A row of insulated 6 kV leads is gripped by a long cleat in front of a transformer's core clamp. Two stand-offs carry the cleat.

- The clamp is an earthed steel channel, open toward the cleat. Take its web's face as datum: its flanges reach out 52 mm and are 144 mm apart inside.
- The cleat's back face must be held 66 mm from the datum. The cleat is 40 mm high. Round each bolt hole, its back face has a counterbore 26 mm wide and 11 mm deep.
- An M10 bolt runs through cleat and stand-off into a nut behind the web, with a pull of about 5 kN.
- Surroundings: mineral oil at up to about 100 °C, steady vibration.
- 400 a year.

The stand-off has to carry the bolt's squeeze without adding earthed metal near the leads. Densified wood does both, keeps its size in hot oil, and comes as square stock that only needs sawing and one hole.

It is 66 mm long, which puts the cleat 14 mm in front of the flange tips. The 40 mm square section matches the cleat's height, so the cleat is backed over its full height, and it leaves 52 mm to each flange for a socket or fingers.

An 11 mm hole passes the M10 bolt. The stand-off bears on the cleat only outside the 26 mm counterbore, so the bolt's 5 kN spreads over 1600 - 531 = 1069 mm² there. That is 4.7 MPa, still low for densified wood, so the wood hardly creeps and the joint stays tight.

CAD program (OpenSCAD, mm):

```openscad
// Cleat post.

$fn = 96;

PACKETS = [[240, 70], [220, 118], [200, 150], [170, 182], [140, 206], [110, 224], [70, 240]];  // strip width, stack over it
STACK = PACKETS[len(PACKETS) - 1][1];
LINER_T = 3;
CLAMP_T = 8;
CLAMP_Y = STACK / 2 + LINER_T;
LEAD_Y = -222;
CLEAT_H = 40;
CLEAT_T = 25;
CLEAT_HOLE = 11;
POST_L = -LEAD_Y - CLEAT_T - CLAMP_Y - CLAMP_T;
eps = 0.01;

difference() {
    translate([-CLEAT_H / 2, -CLEAT_H / 2, 0])
        cube([CLEAT_H, CLEAT_H, POST_L]);
    translate([0, 0, -eps])
        cylinder(h = POST_L + 2 * eps, d = CLEAT_HOLE);
}
```
